- Hangs a 0.43 kg camera gimbal from soft dampers under a drone's nose, and closes the top of the gimbal's electronics box.
- Datum: the yaw axis, x to the left, nose toward -y.
- Box below: 60 x 53 mm, centred, with M3 threads at (±25, ±22). The plugs on its board and their leads need room above, within x ±20, y ±18; a separate lid covers them.
- Dampers: 7 mm necks, 10 mm lips, at x ±48 and y -30, -3 and 24.
- Two fixed posts, 5 mm thick, pass through at (37, -39) and (-37, 29). Washers of 12 mm on their ends must catch the gimbal if a damper fails, yet the posts must not touch in normal flight.
- Hard landing: 52 N in all, with up to 12 N on one damper.
- Showers. 300 a year.

This is a flat part with holes, so it is laser-cut from 6061-T6 and anodised. Its weight hangs on the dampers, so it is only 1.5 mm thick.

The dampers pull the plate up, off the box's edge, so it bends from the screws, 23 mm in from the dampers. With 12 N there, a strip as wide as the damper spacing, 27 mm less the screw's 3.4 mm hole, sees about 31 MPa. The sheet yields at some 240 MPa, so thicker sheet would only add weight.

The plate is 108 mm wide, which covers the damper lips. A window of 44 x 40 mm leaves room for the plugs and leads, with a land 8 mm wide at the sides and 6.5 mm at the ends to bear on the box.

The holes for the posts are 9 mm. That gives 2 mm of free swing all round, and the 12 mm washers still overlap the edge by 1.5 mm when the plate is centred.

CAD program (OpenSCAD, mm):

```openscad
// Gimbal plate. The origin lies 135 behind the yaw axis, which stands at (0, -135); z runs up from the underside.

$fn = 96;

M3_FREE = 3.4;
NOSE_PLATE = [[43, -181, 3], [54, -170, 3], [54, -99, 6]];
GIMBAL_PLATE_T = 1.5;
GIMBAL_WINDOW = [44, 40];
WINDOW_CORNER = 4;
DAMPER_ROWS = [-165, -138, -111];  // front damper, damper, rear damper
DAMPER_PITCH = 96;
DAMPER_NECK_D = 7;
DAMPERS = [for (y = DAMPER_ROWS, s = [1, -1]) [s * DAMPER_PITCH / 2, y]];
CATCHES = [[37, -174], [-37, -106]];
CATCH_HOLE = 9;
YAW_Y = -135;
BASE_SCREWS = [50, 44];
eps = 0.1;

function mirrored(corners) = concat(
    corners,
    [for (i = [len(corners) - 1 : -1 : 0]) [-corners[i][0], corners[i][1], corners[i][2]]]
);

function xy(c) = [c[0], c[1]];

function unit(v) = v / norm(v);

// Centre of the arc of radius r in the corner p between the points a and b.
function arc_centre(a, p, b, r) =
    let (u = unit(a - p), v = unit(b - p))
    p + (u + v) * r / abs(cross(u, v));

// A convex face through corners [x, y, radius].
module outline(corners) {
    n = len(corners);
    hull()
        for (i = [0 : n - 1])
            translate(arc_centre(xy(corners[(i + n - 1) % n]), xy(corners[i]),
                                 xy(corners[(i + 1) % n]), corners[i][2]))
                circle(r = corners[i][2]);
}

module rounded_rectangle(size, r) {
    offset(r = r)
        square([size[0] - 2 * r, size[1] - 2 * r], center = true);
}

function grid(width, length) =
    [for (sx = [1, -1], sy = [1, -1]) [sx * width / 2, sy * length / 2]];

function shifted(points, y) = [for (p = points) [p[0], p[1] + y]];

module holes(points, d) {
    for (p = points)
        translate([p[0], p[1], -eps])
            cylinder(d = d, h = GIMBAL_PLATE_T + 2 * eps);
}

module plate() {
    difference() {
        linear_extrude(height = GIMBAL_PLATE_T)
            difference() {
                outline(mirrored(NOSE_PLATE));
                translate([0, YAW_Y])
                    rounded_rectangle(GIMBAL_WINDOW, WINDOW_CORNER);
            }
        holes(shifted(grid(BASE_SCREWS[0], BASE_SCREWS[1]), YAW_Y), M3_FREE);
        holes(DAMPERS, DAMPER_NECK_D);
        holes(CATCHES, CATCH_HOLE);
    }
}

plate();
```
